Design the removable top of a lift mast; 150 a year. Datum: the mast's centreline at its upper edge, x to the rear.

The mast is a folded 3 mm steel shell, open at the rear. Inside, it is 239 wide; its front wall is at x = −117, with 18.2 mm chamfered corners, and it ends at x = 125. Two guide rails stand against the side walls from x = 62 to 122, ending 10 below the top.

The part carries:
- the chain's top sprocket, hung from two M8 screws at x = 6 and 56, y = 0: 4.2 kN down at a stall
- a 25 mm steel stop post under x = 92, y = 0
- an M8 lifting eye at (−20, −50)
- a signal lamp at (70, 58): three M5 on a 24 radius, and its lead in an 11 mm bush.

The sprocket's pull sets the thickness. Taken as a beam across the 239 mm width, 4.2 kN gives 251 N m. Through the two screw holes, 224 mm of 6 mm plate carries about 187 MPa. At 5 mm it would be 269, above S235's yield of 235.

The plate is laser cut and folded, with flanges 58 mm deep turned down at the front and both sides. They fit inside the shell with 0.5 mm of play at each side. They are tapped M6, so screws go in from outside and no nut has to be held in the mast: two in each flange, and a third lower on the left.

The side flanges end at x = 54, ahead of the rails, while the flat plate runs on over them with 4 mm to spare. Reliefs at the flanges' ends let them fold separately. The stop post is welded on underneath, and the part is powder coated.

The part in build123d (millimetres):

```python
"""Mast cap."""

import math
from build123d import *

MAST_FRONT, MAST_REAR, MAST_HALF, MAST_CHAMFER, MAST_T, MAST_TOP = -120, 125, 122.5, 20, 3, 2570
MAST_IN = MAST_HALF - MAST_T
RAIL_X = 92
CAP_T, CAP_SCREW_Z, CAP_SIDE_SCREWS, CAP_FRONT_SCREWS, CAP_LOW_SCREW = 6, 2540, (-55, 40), (-52, 52), (-17, 2522)
LAMP_AT = (70, 58)
LAMP_SCREW_R = 24
EYE_AT = (-20, -50)
CHAIN_PITCH = 12.7
TEETH = 15
CHAIN_R = CHAIN_PITCH / 2 / math.sin(math.pi / TEETH)
TROLLEY_T = 10
TROLLEY_X = RAIL_X - TROLLEY_T / 2
CHAIN_OFF = 25.8
CHAIN_X = TROLLEY_X - CHAIN_OFF - CHAIN_R
TENSIONER_PITCH = 50
BUSH_HOLE = 11
DOWN = (0, 0, -1)
REAR = (1, 0, 0)
SIDES = (-1, 1)
FOLD_PLAY = 0.5  # a side, where one folded and coated piece goes into another
CLEAR = {3: 3.4, 4: 4.5, 5: 5.5, 6: 6.6, 8: 9, 10: 11, 12: 13.5, 16: 17.5}  # clearance holes, ISO 273


def sin(angle):
    return math.sin(math.radians(angle))


def cos(angle):
    return math.cos(math.radians(angle))


def side(y):
    """Sketch x and z; the normal points left."""
    return Plane.XZ.offset(-y)


def across(x):
    """Sketch y and z; the normal points to the rear."""
    return Plane.YZ.offset(x)


def rect(x0, x1, y0, y1, r=0):
    return [(x0, y0, r), (x1, y0, r), (x1, y1, r), (x0, y1, r)]


def both_sides(half):
    """An outline that is symmetric about x, from its half."""
    return [*half, *[(x, -y, *r) for x, y, *r in reversed(half) if y]]


def circle_of(r, count, start=0):
    return [(r * cos(start + k * 360 / count), r * sin(start + k * 360 / count)) for k in range(count)]


def outline(plane, points):
    """A closed sketch; a third number rounds that corner."""
    with BuildSketch(plane) as sketch:
        Polygon(*[p[:2] for p in points], align=None)
        for x, y, *r in points:
            if r and r[0]:
                fillet(sketch.vertices().sort_by_distance((x, y, 0))[0], r[0])
    return sketch.sketch


def pad(plane, points, height, mode=Mode.ADD):
    extrude(outline(plane, points), amount=height, dir=plane.z_dir, mode=mode)


def bosses(plane, centres, d, height, mode=Mode.ADD):
    with BuildSketch(plane) as sketch:
        with Locations(*centres):
            Circle(d / 2)
    extrude(sketch.sketch, amount=height, dir=plane.z_dir, mode=mode)


def holes(plane, centres, d, depth):
    bosses(plane, centres, d, depth, Mode.SUBTRACT)


def bend_r(t):
    return t if t < 6 else t + 2


def fold(plane, a, b, angle, t):
    """Bends the wall on the plane up at its edge a to b (the wall lies to the left), and gives the next wall's plane."""
    a, b, normal = plane.from_local_coords(a), plane.from_local_coords(b), plane.z_dir
    axis = Axis(a + normal * (t + bend_r(t)), a - b)
    revolve(Face(Wire.make_polygon([a, b, b + normal * t, a + normal * t])), axis, angle)
    swing = Axis((0, 0, 0), a - b)
    return Plane(axis.position + ((a + b) / 2 - axis.position).rotate(swing, angle), x_dir=a - b, z_dir=normal.rotate(swing, angle))


TENSIONER_SCREWS = [(CHAIN_X + s * TENSIONER_PITCH / 2, 0) for s in SIDES]
LAMP_SCREWS = [(LAMP_AT[0] + x, LAMP_AT[1] + y) for x, y in circle_of(LAMP_SCREW_R, 3)]

edge, front, top = CAP_T + bend_r(CAP_T), MAST_FRONT + MAST_T, Plane((0, 0, 0), x_dir=REAR, z_dir=DOWN)
x0, x1, y, corner, deep = -80, 54, 70, MAST_CHAMFER - 1, MAST_TOP - CAP_LOW_SCREW[1] + 10 - edge
rim = MAST_IN - FOLD_PLAY
root_x, root_y = front + edge, rim - edge
half = [(root_x, y), (root_x + CAP_T, y), (root_x + CAP_T, y + CAP_T), (front + 0.3, y + CAP_T), (front + 0.3, rim - corner),
        (front + corner, rim), (x0 - CAP_T, rim), (x0 - CAP_T, root_y - CAP_T), (x0, root_y - CAP_T), (x0, root_y), (x1, root_y),
        (x1, root_y - CAP_T), (x1 + CAP_T, root_y - CAP_T), (x1 + CAP_T, rim), (MAST_REAR, rim)]
with BuildPart() as cap:
    pad(top, both_sides(half), CAP_T)
    pad(fold(top, (root_x, y), (root_x, -y), 90, CAP_T), rect(-y, y, 0, deep), CAP_T)
    for a, b in (((x0, -root_y), (x1, -root_y)), ((x1, root_y), (x0, root_y))):
        pad(fold(top, a, b, 90, CAP_T), rect((x0 - x1) / 2, (x1 - x0) / 2, 0, deep), CAP_T)
    holes(side(MAST_IN), [(x, CAP_SCREW_Z - MAST_TOP) for x in CAP_SIDE_SCREWS], 6, 2 * MAST_IN)
    holes(side(-rim), [(CAP_LOW_SCREW[0], CAP_LOW_SCREW[1] - MAST_TOP)], 6, -CAP_T)
    holes(across(front), [(y, CAP_SCREW_Z - MAST_TOP) for y in CAP_FRONT_SCREWS], 6, CAP_T)
    holes(Plane.XY, TENSIONER_SCREWS + [EYE_AT], CLEAR[8], -CAP_T)
    holes(Plane.XY, LAMP_SCREWS, CLEAR[5], -CAP_T)
    holes(Plane.XY, [LAMP_AT], BUSH_HOLE, -CAP_T)

result = cap.part
```
